A smooth elbow is wanted to cover the joint between a table's front control bar and its right end arm. Take as datum the elbow's inner end on the bar's axis; the 50 mm bar runs 10 mm into it. The arm's end face, about 107 mm wide and 100 mm high, is centred 81.5 mm outboard, 192 mm to the rear and 68 mm above. Inside runs a bent steel bracket, 15 mm thick, that carries all load. One leg lies on the bar's axis and is 41 mm high; the other lies 59.5 mm outboard, is 68 mm high and is centred 62 mm up. The elbow goes over the loose bracket from above; the two then slide onto the bar's end together, before the bracket is bolted to the arm. Glue holds the elbow to the bracket and the bar. A 5 mm cable enters from the arm 90 mm outboard and 62 mm up. The tabletop passes overhead at 129 mm. It is knocked and wiped daily; 150 a year.

Since the bracket bears everything, this is a skin: PA6, 4 mm thick and hollow. Rotational moulding suits a closed, curved hollow at 150 a year, because its mould is cheap and needs no core. The openings are routed afterwards.

The section changes steadily round the bend, from 106 × 100 mm at the arm to 58 × 58 mm at the bar, so the bend itself has no ledge to catch dirt. Its highest point is 118 mm above the datum, 11 mm under the passing tabletop and level with the top of the arm's end face. A section 4 mm higher at the arm, and centred 4 mm further up, would stand 6 mm above that face: a ledge at a joint that is wiped daily.

To drop over the bracket, the elbow is slotted from beneath along both legs. The slots are 18 mm wide, 1.5 mm clear on each side, and its own end wall at the arm is notched to match. Slots of 15.4 mm, 0.2 mm clear on each side, would be too tight for a bent plate: 15 mm plate can come about 1 mm too thick, and paint and the bend's error add to that. The glue is an elastic polyurethane, which bridges the wider gap between notch and bracket. A 50.2 mm bore takes the bar's end and lines the elbow up there. At the arm the notch leaves it 1.5 mm of play to each side, so it is set flush with the arm's end face and taped until the glue has set. A 20 mm hole beside the notch passes the cable.

The part in CadQuery (millimetres):

```python
"""Right corner."""

import math
import cadquery as cq

WEB_X = (1102, 1127)
ARM_X = 1210
ARM_FRONT_Y = -365
BAR_Y, BAR_Z, BAR_D, BAR_END_X = -558, 788, 50, 1075        # front bar
BAR_X = (225, BAR_END_X + 10)

SMALL_PORT = 20
CORNER_Y, CORNER_PORT, KNEE_T, KNEE_R = ARM_FRONT_Y - 1, (1165, 850), 15, 50
CORNER_WALL = 4
KNEE_ROOT_Z = (CORNER_PORT[1] - 34, CORNER_PORT[1] + 34)
KNEE_X, KNEE_SLOT = WEB_X[1] + KNEE_T / 2, KNEE_T + 3      # room for thick plate, paint and the bend's error
CORNER_NOTCH = (KNEE_X - KNEE_SLOT / 2, KNEE_X + KNEE_SLOT / 2), (KNEE_ROOT_Z[0] - 16, KNEE_ROOT_Z[1] + 5)


def middle(span):
    return (span[0] + span[1]) / 2


def oblong(plane, us, vs, radius):
    """A wire round a rectangle with rounded corners."""
    (u0, u1), (v0, v1) = us, vs
    m = radius * (1 - math.sqrt(0.5))
    return (
        cq.Workplane(plane)
        .moveTo(u0, v0 + radius)
        .threePointArc((u0 + m, v0 + m), (u0 + radius, v0))
        .lineTo(u1 - radius, v0)
        .threePointArc((u1 - m, v0 + m), (u1, v0 + radius))
        .lineTo(u1, v1 - radius)
        .threePointArc((u1 - m, v1 - m), (u1 - radius, v1))
        .lineTo(u0 + radius, v1)
        .threePointArc((u0 + m, v1 - m), (u0, v1 - radius))
        .close()
        .val()
    )


def corner_sections():
    """From the arm's section, round and down to the front bar: plane, width, height, radius."""
    x, y, z = middle((WEB_X[0] + 1, ARM_X)), CORNER_Y, 856  # the middle of the arm's end face
    reach = (x - BAR_END_X, y - BAR_Y)
    for k, sizes in enumerate(((106, 100, 8), (100, 95, 13), (88, 82, 18), (74, 68, 22), (64, 60, 25), (58, 58, 27))):
        a = math.radians(18 * k)
        centre = (
            BAR_END_X + reach[0] * math.cos(a),
            y - reach[1] * math.sin(a),
            z + (BAR_Z - z) * math.sin(min(1.2 * a, math.pi / 2)) ** 2,
        )
        normal = (-reach[0] * math.sin(a), -reach[1] * math.cos(a), 0)
        yield cq.Plane(origin=centre, xDir=(0, 0, 1), normal=normal), *sizes


def corner_form(wall):
    rings = []
    for (plane, width, high, radius), *slopes in zip(corner_sections(), (0, 8, 22, 20, 0, 0), (0, 19, 30, 29, 12, 0)):  # of its belly and its back, in degrees
        belly, back = (high / 2 - wall / math.cos(math.radians(slope)) for slope in slopes)
        half = width / 2 - wall
        rings.append(oblong(plane, (-belly, back), (-half, half), radius - wall))
    return cq.Workplane(obj=cq.Solid.makeLoft(rings))


def make_right_corner():
    """A hollow elbow of even wall, put over the bent bracket (KNEE in the names here); it carries nothing.

    The brief's datum lies at (1075, -558, 788); x runs outboard, y to the rear, z up.
    """
    between_ends = cq.Workplane(
        "XY", origin=(BAR_END_X + CORNER_WALL, CORNER_Y - CORNER_WALL - 300, 700)
    ).box(200, 300, 300, centered=False)
    hollow = corner_form(CORNER_WALL).intersect(between_ends)

    bar_bore = (
        cq.Workplane("YZ", origin=(BAR_END_X - 1, BAR_Y, BAR_Z))
        .circle((BAR_D + 0.2) / 2)
        .extrude(BAR_X[1] - BAR_END_X + 2)
    )

    # slotted beneath
    half = KNEE_SLOT / 2
    bend_x = KNEE_X - (KNEE_R - KNEE_T / 2)
    bend_y = BAR_Y + (KNEE_R - KNEE_T / 2)
    bent_slot = (
        cq.Workplane("XY", origin=(0, 0, 700))
        .moveTo(BAR_END_X - 15, BAR_Y - half)
        .lineTo(bend_x, BAR_Y - half)
        .tangentArcPoint((KNEE_X + half, bend_y), relative=False)
        .lineTo(KNEE_X + half, -485)
        .lineTo(KNEE_X - half, -485)
        .lineTo(KNEE_X - half, bend_y)
        .tangentArcPoint((bend_x, BAR_Y + half), relative=False)
        .lineTo(BAR_END_X - 15, BAR_Y + half)
        .close()
        .extrude(BAR_Z - 700)
    )
    straight_slot = cq.Workplane("XY", origin=(KNEE_X - half, -500, 700)).box(
        KNEE_SLOT, CORNER_Y + 15 + 500, KNEE_ROOT_Z[0] + 6 - 700, centered=False
    )

    notch_x, notch_z = CORNER_NOTCH
    notch = (
        cq.Workplane("XZ", origin=(middle(notch_x), CORNER_Y, middle(notch_z)))
        .rect(notch_x[1] - notch_x[0], notch_z[1] - notch_z[0])
        .extrude(CORNER_WALL + 1)
        .edges("|Y")
        .fillet(5)
    )
    port = (
        cq.Workplane("XZ", origin=(CORNER_PORT[0], CORNER_Y, CORNER_PORT[1]))
        .circle(SMALL_PORT / 2)
        .extrude(CORNER_WALL + 1)
    )

    return (
        corner_form(0)
        .cut(hollow)
        .cut(bar_bore)
        .cut(bent_slot)
        .cut(straight_slot)
        .cut(notch)
        .cut(port)
    )


result = make_right_corner()
```
